The user of a compressed-air lubricator counts drops of mineral oil through this part, which also closes the oil space under pressure and carries the metal bush of the metering needle. From the seat in the body's boss, a recess 19.4 mm wide rises 1.5 mm, a 16.4 mm bore for a 13.5 × 1.5 mm O-ring goes down 2 mm and an M14 × 1 thread follows to 7.5 mm down; a finned drip tube 9.5 mm across stands inside, the bush (7.5 mm outside, knurled so that it can't turn in the plastic, with a groove 6.7 mm in diameter and 1.1 mm wide) reaches from 11 to 20 mm up, and the needle's cap comes down to 19.8 mm. Pressure lifts the part with π/4 × 16.4² × 1.0 = 211 N, and 317 N at proof, at 5 to 60 °C; 100,000 are made a year.

Seeing the drops calls for a clear material that also holds pressure, so the dome is polycarbonate from a polished tool. Mineral oil does it no harm, but many synthetic oils and solvents crack it, so a label on the lubricator must forbid them. The dome is moulded over the bush. The plastic shrinks onto the metal, and the neck around it is only 1.5 mm thick, so the bush must go into the tool hot and the dome must be annealed, or the neck may crack. The plastic fills the bush's groove and holds it against π/4 × 7.5² × 1.0 = 44 N.

The bore is 9.7 mm at the foot, which leaves 0.1 mm around the drip tube's fins. Above the seal the wall around the bore is thinnest at the spanner flats, 3.2 mm, where the pressure stresses it at the bore, as in a thick tube, by 1.0 × (8² + 4.8²) / (8² − 4.8²) = 2.1 MPa.

Above the thread a smooth 14 mm shank takes the O-ring. A 19 mm flange, 1.5 mm thick, lands on the seat and lies flush in the recess. One edge of it is cut flat by 0.5 mm, so that the gate's scar does not rub in the recess.

The viewing part is 17.5 mm in diameter, with two flats 16 mm apart for a spanner. The neck ends 0.8 mm below the cap.

The model, in CadQuery:

```python
"""Sight dome. Moulded over the needle's bush, whose knurl is drawn smooth. Its flange, sunk in the boss, is tightened to 0.8 N m.
Heights count from the axis of the body's air ports, 19 mm below the seat"""

import cadquery as cq

DOME_Z = 20.5
DOME_D = 17.5
DOME_TOP = 33.5
DOME_NECK = 10.5
DOME_NECK_Z = 38
DOME_M = 14
DOME_FLANGE, DOME_SEAT, DOME_FOOT, DOME_BORE, DOME_AF = 19, 19, 12.7, 9.7, 16
BUSH_D = 7.5
BUSH_Z = 30

SIDES = (1, -1)
BUSH_GROOVE = (BUSH_D / 2 - 0.4, 32, 33.1)  # keys the bush in the dome

r, flange, bore, (key, low, high) = DOME_M / 2, DOME_FLANGE / 2, DOME_BORE / 2, BUSH_GROOVE
shoulder = DOME_D / 2 - 0.2
profile = [
    (bore, DOME_FOOT), (r - 0.5, DOME_FOOT), (r, DOME_FOOT + 0.5), (r, DOME_SEAT), (flange, DOME_SEAT), (flange, DOME_Z), (DOME_D / 2, DOME_Z),
    (shoulder, DOME_TOP), (DOME_NECK / 2 + 0.1, DOME_TOP), (DOME_NECK / 2, DOME_NECK_Z), (BUSH_D / 2, DOME_NECK_Z),
    (BUSH_D / 2, high), (key, high), (key, low), (BUSH_D / 2, low), (BUSH_D / 2, BUSH_Z + 0.5), (bore - 0.17, BUSH_Z + 0.5),
]
part = (
    cq.Workplane("XZ")
    .polyline(profile)
    .close()
    .revolve(360, (0, 0, 0), (0, 1, 0))
    .edges("%CIRCLE")
    .filter(lambda e: abs(e.radius() - r) < 0.01 and abs(e.Center().z - DOME_SEAT) < 0.01)
    .fillet(0.4)
    .edges("%CIRCLE")
    .filter(lambda e: abs(e.radius() - shoulder) < 0.01 and abs(e.Center().z - DOME_TOP) < 0.01)
    .fillet(2.5)
)

# flat for the gate's scar
part = part.cut(cq.Workplane("YZ").workplane(offset=flange - 0.5).rect(DOME_FLANGE, 2 * DOME_NECK_Z).extrude(1))

for j in SIDES:  # spanner flats
    flat = [(DOME_AF / 2, DOME_Z), (DOME_AF / 2 - 0.15, DOME_TOP), (flange, DOME_TOP), (flange, DOME_Z)]
    part = part.cut(cq.Workplane("YZ").polyline([(j * y, z) for y, z in flat]).close().extrude(flange, both=True))

result = part
```
